A welding cable passes through the middle of a robot's last gearbox. This tube turns with the tool and keeps grease away from the cable. Datum: the gearbox output's front face, tool side positive.

- Cable room: a liner with a 38.1 mm spigot, 14 mm long, is pressed into the rear end.
- Rear shaft seal, 42 × 52 × 4 mm, from −56.5 to −52.5 mm.
- Gearbox input round it: 43 mm bore, turning at over 2,000 rpm.
- Output: 52 mm bore, opened to 54.2 mm over its last 2 mm for a 52 × 1.5 mm O-ring.
- Tool flange: a 57.4 mm recess from 0 to 2 mm, then a 43 mm bore to 5 mm. The flange must seat on the output, not on this part.
- Tool speed 71 rpm.
- 400 a year.

The seal needs a smooth metal surface and the wall can only be thin, so this is turned from C45 tube. At 71 rpm the lip rubs at 0.16 m/s, slow enough to leave the steel unhardened.

The tube is 42 mm outside and 38 mm inside. Its 2 mm wall leaves 0.5 mm a side to the fast input. It runs back to −58 mm, just past the seal.

Near the front a collar of 51.9 mm fills the output's bore, and the O-ring round it shuts the grease in. In front of that a 57 mm rim is trapped between output and flange, so the sleeve cannot wander even if its press fit lets go. The rim begins at 0.3 mm, which is its free room, so the flange lands on the output. A 43.04 mm neck, 3 mm long, is pressed into the flange.

The part in build123d (millimetres):

```python
"""Wrist sleeve."""

import math
from dataclasses import dataclass
from build123d import *

flange_offset = 90
X = Vector(1, 0, 0)
Y = Vector(0, 1, 0)
play = 0.05                  # a side, in running fits
end_room = 0.3               # beyond a floating bearing or a rim whose piece is seated elsewhere
press = 0.02                 # a side, in a press fit
lead_in = 0.5
pitch_of = {3: 0.5, 4: 0.7, 5: 0.8, 6: 1.0, 8: 1.25, 10: 1.5, 12: 1.75, 16: 2.0}


def facing(way, at=(0, 0, 0), x=None):
    """The plane through at that looks along way."""
    return Plane(at, x_dir=x or (Y if abs(way.X) > 0.9 else X), z_dir=way)


def polygon(points):
    return Face(Wire.make_polygon(points))


def spun(profile, plane=Plane.XY):
    """The profile (r, z) revolved about the plane's normal."""
    return plane * Solid.revolve(Plane.XZ * polygon(profile), 360, Axis.Z)


def stepped(z, *steps):
    """One side of a turned profile, from z up: each step is (diameter, to z)."""
    points = []
    for d, to in steps:
        points += [(d / 2, z), (d / 2, to)]
        z = to
    return points


def turned(outside, inside=None, edge=lead_in):
    """The closed profile of a turned piece, with its outer corners chamfered."""
    points = outside + (inside or [(0, outside[0][1]), (0, outside[-1][1])])[::-1]
    profile = []
    for before, here, after in zip(points[-1:] + points, points, points[1:] + points[:1]):
        a, b = Vector(before) - Vector(here), Vector(after) - Vector(here)
        if here[0] > 0 and b.cross(a).Z > 0.9 * a.length * b.length:
            size = min(edge, a.length / 3, b.length / 3)
            profile += [(round(p.X, 3), round(p.Y, 3)) for p in (Vector(here) + a.normalized() * size, Vector(here) + b.normalized() * size)]
        else:
            profile.append(here)
    return profile


@dataclass
class Holes:
    """Holes from their mouths inward. kind: drill, flat (a counterbore or spot face), ream or tap; sink is the width of a countersink."""
    name: str
    kind: str
    spots: list
    way: Vector
    d: float
    depth: float
    through: bool = False
    stock: float = 0
    fine: float = 0
    sink: float = 0

    @property
    def pitch(self):
        return self.fine or pitch_of[self.d]

    @property
    def drill(self):
        return {"tap": lambda: round(round((self.d - self.pitch) * 10 + 0.01) / 10, 2), "ream": lambda: self.d - 0.2}.get(self.kind, lambda: self.d)()

    @property
    def drilled(self):
        """How deep the drill's full diameter goes."""
        return self.depth + {"tap": lambda: 3 * self.pitch, "ream": lambda: 1}.get(self.kind, lambda: 0)()

    def solids(self):
        r, core, top = self.d / 2, self.drill / 2, self.stock + 0.5
        if self.through or self.kind == "flat":
            floor = [(r, -self.depth - 0.5 * self.through), (0, -self.depth - 0.5 * self.through)]
        else:
            floor = [(r, -self.depth), *([(core, -self.depth), (core, -self.drilled)] if core < r else []), (0, -self.drilled - core * math.tan(math.radians(20)))]
        mouth = [(self.sink / 2, top), (self.sink / 2, 0), (r, r - self.sink / 2)] if self.sink else [(r, top)]
        hole = spun([(0, top), *mouth, *floor])
        return [facing(self.way, p).location * hole for p in self.spots]

    def threads(self):
        return [{"male": False, "d": self.d, "pitch": self.pitch, "from": list(Vector(p)), "to": list(Vector(p) - self.way * self.depth)} for p in self.spots] if self.kind == "tap" else []


def machine(features):
    """Takes the features off the piece that is being built: faces and seats first, then the holes."""
    for holes in (False, True):
        if cuts := [solid for f in features if isinstance(f, Holes) == holes for solid in f.solids()]:
            add(cuts, mode=Mode.SUBTRACT)


ring_rear = 24
j6_output_face = 82
j6_bore = 43
wrist_sleeve_d = 42
j6_output_bore, sleeve_collar_length, sleeve_rim_d = 52, 6, 57  # a tubular anvil reaches the end of the gearbox's input through this bore while a gear is pressed onto the input's other end; the sleeve's collar then shuts it, and its rim is caught under the tool flange
tool_bore = 38
wrist_sleeve_length, flange_thick = j6_output_face - ring_rear, flange_offset - j6_output_face
wrist_sleeve_profile = turned(stepped(-wrist_sleeve_length, (wrist_sleeve_d, -sleeve_collar_length), (j6_output_bore - 2 * play, end_room), (sleeve_rim_d, 2), (j6_bore + 2 * press, flange_thick - 3)), stepped(-wrist_sleeve_length, (tool_bore, flange_thick - 3)), 0.6)
profile = wrist_sleeve_profile
features = ()
cuts = ()

with BuildPart() as piece:
    revolve(Plane.XZ * polygon(profile), Axis.Z)
    for cut in cuts:
        add(cut, mode=Mode.SUBTRACT)
    machine(features)

result = piece.part
```
